An instructor closes a model larynx by air pressure to show spasm, and this insert is what closes. It is fixed in an oval seat 24 mm wide, 21 mm deep and 22 mm long. The seat is open at the top, where the larynx is about 25 mm wide and 22 mm deep and the breathing tube comes in; the passage below is 19.4 mm across. Air at up to about 0.7 bar arrives through a 2.5 mm hole on each side, at mid-length. When open, it must look like a glottis and pass a breathing tube 10.9 mm outside; when pressed, it must shut completely and then spring open again. Each trainer holds two, so 4,000 are made a year.

The insert is a thin sleeve that seals at both ends, with an air room round its middle. A sleeve shuts over its whole height. Two separate flaps would leak at their corners.

Oval flanges, 4 mm long, are bonded into the ends of the seat and leave 14 mm of free wall between them. That wall is only 0.8 mm thick at the waist and about 0.66 mm on the slopes above and below it, in soft silicone, so low pressure folds it to the middle and it recovers by itself. The bore is 18 mm round at the ends and narrows to a slit 11 mm wide and 18 mm deep at the waist. This gives the look of two cords and just passes the 10.9 mm tube. The waist leaves 5.7 mm of air room on each side, where the holes arrive. The lower mouth flares to 19.4 mm, and so meets its passage without a step. At the upper one, where the tube enters, the same flare would leave a flat rim 2.25 mm wide at the sides and 0.75 mm at front and back, which could catch the tube's tip. That mouth therefore opens over its last 3 mm to an oval 23 mm wide and 20 mm deep, which leaves a rim of only 0.45 mm. The insert must be bonded in with this oval mouth up.

It is pressed between two halves, round two pins that meet at the waist.

The model, in CadQuery:

```python
"""Vocal cords. 20 Shore A. Open, it passes a tube of 8 bore and 10.9 outside. z runs down the larynx, from the middle of the insert."""

import math
import cadquery as cq

SIDES = (-1, 1)
CORD_SEAT = (24, 21)
CORD_L = 22
CORD_FLANGE = 4
CORD_BORE = 18
CORD_MOUTH = (23, 20)  # the upper mouth, where the tube enters
CORD_T = 0.8
GLOTTIS_W = 11
BOND = 0.1


def cord_seat(grow, low, high):
    """An oval bar along the cords' axis."""
    return (
        cq.Workplane("XY", origin=(0, 0, low))
        .ellipse(CORD_SEAT[0] / 2 + grow, CORD_SEAT[1] / 2 + grow)
        .extrude(high - low)
    )


def glottis(grow):
    """The passage between the cords, or with grow their outside: round at both ends, and two arcs at the waist."""
    r, free = CORD_BORE / 2 + grow, CORD_L / 2 - CORD_FLANGE
    rings = []
    for k in range(-4, 5):
        x = r - (CORD_BORE - GLOTTIS_W) / 2 * math.cos(k * math.pi / 8) ** 2
        z = k / 4 * (free + 1)
        ring = (
            cq.Workplane("XY", origin=(0, 0, z))
            .moveTo(0, r)
            .threePointArc((-x, 0), (0, -r))
            .threePointArc((x, 0), (0, r))
            .close()
        )
        rings.append(ring.val())
    return cq.Workplane(obj=cq.Solid.makeLoft(rings))


def cord_body():
    end, free = CORD_L / 2, CORD_L / 2 - CORD_FLANGE
    return (
        glottis(CORD_T)
        .union(cord_seat(-BOND / 2, -end, -free))
        .union(cord_seat(-BOND / 2, free, end))
    )


def cord_passage():
    end, free = CORD_L / 2, CORD_L / 2 - CORD_FLANGE
    mouth = (
        cq.Workplane("YZ")
        .polyline([(0, free + 1), (CORD_BORE / 2, free + 1), (CORD_BORE / 2 + 0.7, end), (0, end)])
        .close()
        .revolve(360, (0, 0, 0), (0, 1, 0))
    )
    # the upper mouth opens from the round bore to an oval, so that no rim catches the tube
    ovals = [
        cq.Wire.assembleEdges([
            cq.Edge.makeEllipse(
                w / 2, d / 2, pnt=cq.Vector(0, 0, z), angle1=-90 * side, angle2=180 - 90 * side
            )
            for side in SIDES
        ])
        for w, d, z in ((*CORD_MOUTH, -end), (CORD_BORE, CORD_BORE, -free - 1))
    ]
    upper_mouth = cq.Workplane(obj=cq.Solid.makeLoft(ovals))
    return glottis(0).union(mouth).union(upper_mouth)


result = cord_body().cut(cord_passage())
```
